The cap of a moored plankton counter has six guard posts round its connector. We need the piece that ties their tops together and takes the lift.

Datum: the cap's axis, at the posts' top faces. The posts are 13 mm across and stand 60° apart on a 213 mm circle. An M6 stud rises 14 mm above each. A 1.6 mm washer and a dome nut with 7.2 mm of thread depth go on top. Stud, washer and nut are stainless steel.

The rope handle loops round two opposite posts. When lifted, each eye comes up under this piece about 9 mm inside the stud's axis, with 470 N (half of 32 kg at 3 g). The taut 5 mm wire rope slopes at about 42°, so it also pulls each of the two posts inward near its top, with 520 N. The rope's sleeves pass up through the middle, out to 95 mm from the axis. Stay within 240 mm outside diameter.

It lives in sea water next to an anodised aluminium cap. We need 20 a year.

The studs' length settles the thickness. With 5 mm plate, 14 − 5 − 1.6 = 7.4 mm of stud would reach into a nut that is 7.2 mm deep, and it would bottom before it clamps. With 6 mm, 6.4 mm of thread engages.

It is a flat ring, 229 mm outside and 196 mm inside. The bore clears the rope's sleeves by 3 mm, and the 16.5 mm width covers the whole end of each 13 mm post. Six 6.6 mm holes take the studs.

Each eye lifts close to a nut, so the bending is small: 470 × 9 = 4,200 N mm. On an 18 mm strip less the hole that gives about 62 MPa. The rope also draws the two posts together, which bends the ring in its own plane: 520 × 106 / π = 17,500 N mm. On the 240 mm³ that the section has at a hole, with the bore's edges rounded as below, that gives 73 MPa. Even added up, 135 MPa is under half the 276 MPa yield of 6061-T6.

The eyes bear on the bore's lower edge. A sharp edge there would cut into the wire rope, so both edges of the bore are rounded to a 2 mm radius before the ring is anodised, and the ring can go on either way up. The rounding ends 98 + 2 = 100 mm from the axis, just where the posts' ends begin, so they still bear in full.

A flat outline with round holes is laser-cut from plate in one step, and rounding the bore's edges is the only other cut. It is hard anodised like the cap, so the two are the same metal in the water. The stainless studs, washers and nuts are not, and the aluminium would corrode beside them wherever its coating wears through, so they go in with barrier paste.

CAD program (build123d, mm):

```python
"""Cage ring."""

import math
from build123d import *

def ring_of(radius, count, start, z):
    """Points evenly spaced about the z axis."""
    turns = [math.radians(start + 360 * k / count) for k in range(count)]
    return [(radius * math.cos(a), radius * math.sin(a), z) for a in turns]


CLEARANCE = {2: 2.4, 2.5: 2.9, 3: 3.4, 4: 4.5, 5: 5.5, 6: 6.6}
CAP_D = 229
CAP_FLANGE = 14
POSTS = ring_of(106.5, 6, 0, CAP_FLANGE)
RING_BORE, RING_T, RING_ROUND = 196, 6, 2  # the rope's eyes bear on the bore's rounded edge

with BuildPart() as ring:
    with BuildSketch():
        Circle(CAP_D / 2)
        Circle(RING_BORE / 2, mode=Mode.SUBTRACT)
        with Locations(*[p[:2] for p in POSTS]):
            Circle(CLEARANCE[6] / 2, mode=Mode.SUBTRACT)
    extrude(amount=RING_T)
    fillet([e for e in ring.edges().filter_by(GeomType.CIRCLE) if abs(e.radius - RING_BORE / 2) < 0.01], RING_ROUND)

result = ring.part
```
